A servo swings a robot thumb through a push-pull link, and this part joins the servo's horn to that link; 200 are needed a year. On the shaft's axis, with z away from the servo, the horn is 12.6 mm across from z = 0.6 to 2.8, with a 4.2 mm boss up to 3.8 and two M2 threads at x = ±4.7. The link's pin, 2 mm thick and 10 mm long, stands at (7.1, -4.6); the end that goes in last has a knurl 2.15 mm across and 2 mm long. The link is 4 mm thick, centred at z = 6.5, with a 7 mm eye and a 4.6 mm shank; seen from the part, it sweeps from 70° to 180° clockwise of the x axis. It carries up to 116 N both ways. Everything must turn within 12.3 mm of the axis, between z = 1 and 11.9. The horn can reach 70 °C.

At 70 °C PLA would creep, so the crank is PA12, sintered with its axis upright.

A pin held at one end only would tilt under 116 N. I therefore hold it on both sides of the link, in cheeks of 2.8 and 2.7 mm. The thinner one keeps 2.4 mm of hole behind its lead-in, so the mean pressure there is 58 N / (2 × 2.4 mm) = 12 MPa. The slot between them is 4.6 mm high and leaves 0.3 mm above and below the link. It is open on the whole side that the shank sweeps, and the solid other side ties the cheeks together.

The body is a disc 17.6 mm across and 10.1 mm high, with a 7 mm boss round the pin that reaches 12 mm from the axis. A 13 mm recess takes the horn with 0.2 mm to spare all round, and the 4.5 mm hole round the horn's boss centres the crank to 0.15 mm. Two M2 x 10 screws with slotted cheese heads pass through the full height, with their heads seated at z = 10.4. The heads are 1.4 mm high and so end at z = 11.8, 0.1 mm inside the limit of 11.9; pan heads, 1.6 mm high, would end at z = 12.0, 0.1 mm past it. Lower seats for pan heads would not do, as the screws' tips already stand at z = 0.4, close over the servo's case at z = 0. The pin's hole is reamed to 1.99 mm to grip, and the pin's knurl bites into the upper cheek.

CAD program (CadQuery, mm):

```python
"""Crank."""

import math
import cadquery as cq

PIN_TIGHT = 1.99
LEAD_IN = 0.3  # the pin enters by a chamfer; the top is flat round it, so no spot face is cut
SIDE_PLAY = 0.3  # beside each hinge cheek
CLEAR = 2.3
HEAD_ROOM = 4.4  # for M2 slotted cheese heads, 3.8 across and 1.4 high; pan heads would stand too high
SWING = 100
SWING_Y = 27
SWING_Z = -25
CRANK_R, CRANK_D, CRANK_Y, CRANK_Z, CRANK_SEAT, CRANK_TOP = 8.5, 17.6, 7, -23, 10.4, 11.5
LEVER_R = 9.2
LEVER_ANGLE = 42
LINK_LENGTH = 20.8
LINK_T = 4
LINK_W = 4.6
LINK_EYE = 7
LINK_SLOT, OVERSWING = LINK_T + 2 * SIDE_PLAY, 3  # the slot's floor stops the link when the thumb is this many degrees past the far end of its swing, well short of dead centre
HORN_D = 12.6
HORN_Z = (0.6, 2.8)
HORN_SCREW = 4.7
HORN_BOSS = 4.2
HORN_TOP = 3.8
SPOOL_Z = (1.4, 5.4)
CRANK_SLOT = 6.5


def post(points, d, z0, z1):
    """Round bosses or holes along z."""
    return cq.Workplane("XY", origin=(0, 0, z0)).pushPoints(points).circle(d / 2).extrude(z1 - z0)


def linkage(swing):
    """Headings of the crank and of the link, from the crank's pin to the lever's, in the frame of the swing axis."""
    lever = math.radians(LEVER_ANGLE + swing)
    x = SWING_Y - CRANK_Y + LEVER_R * math.cos(lever)
    y = CRANK_Z - SWING_Z + LEVER_R * math.sin(lever)
    reach = math.hypot(x, y)
    crank = math.atan2(y, x) + math.acos((reach ** 2 + CRANK_R ** 2 - LINK_LENGTH ** 2) / (2 * CRANK_R * reach))
    link = math.atan2(y - CRANK_R * math.sin(crank), x - CRANK_R * math.cos(crank))
    return math.degrees(crank), math.degrees(link)


crank_heading, link_heading = linkage(SWING + OVERSWING)
CRANK_LAG = 180 - crank_heading + link_heading  # the link comes to lie along the horn's two screws
CRANK_PIN = (CRANK_R * math.cos(math.radians(CRANK_LAG)), -CRANK_R * math.sin(math.radians(CRANK_LAG)))
SCREWS = [(-HORN_SCREW, 0), (HORN_SCREW, 0)]


def horn_seat():
    """Recess, pilot and screw holes for the servo's round horn."""
    return (
        post([(0, 0)], HORN_D + 0.4, 0, HORN_Z[1])
        .union(post([(0, 0)], HORN_BOSS + 0.3, 0, HORN_TOP + 0.2))
        .union(post(SCREWS, CLEAR, 0, 12))
    )


slot = (CRANK_SLOT - LINK_SLOT / 2, CRANK_SLOT + LINK_SLOT / 2)
link_room = cq.Workplane("XY", origin=(-14, -14, slot[0])).box(
    28, 14 + CRANK_PIN[1] + LINK_W / 2, LINK_SLOT, centered=False
)
screw_room = (
    cq.Workplane("XY", origin=(0, -1.5, slot[0]))
    .pushPoints(SCREWS)
    .rect(CLEAR, 3)
    .extrude(LINK_SLOT)
)

crank = (
    post([(0, 0)], CRANK_D, SPOOL_Z[0], CRANK_TOP)
    .union(post([CRANK_PIN], LINK_EYE, SPOOL_Z[0], CRANK_TOP))
    .cut(horn_seat())
    .cut(post([CRANK_PIN], LINK_EYE + 2 * SIDE_PLAY, *slot))
    .cut(link_room)
    .cut(screw_room)
    .cut(post(SCREWS, HEAD_ROOM, CRANK_SEAT, CRANK_TOP))
    .copyWorkplane(cq.Workplane("XY", origin=(0, 0, CRANK_TOP)))
    .pushPoints([CRANK_PIN])
    .cskHole(PIN_TIGHT, PIN_TIGHT + 2 * LEAD_IN, 90)
)

result = crank
```
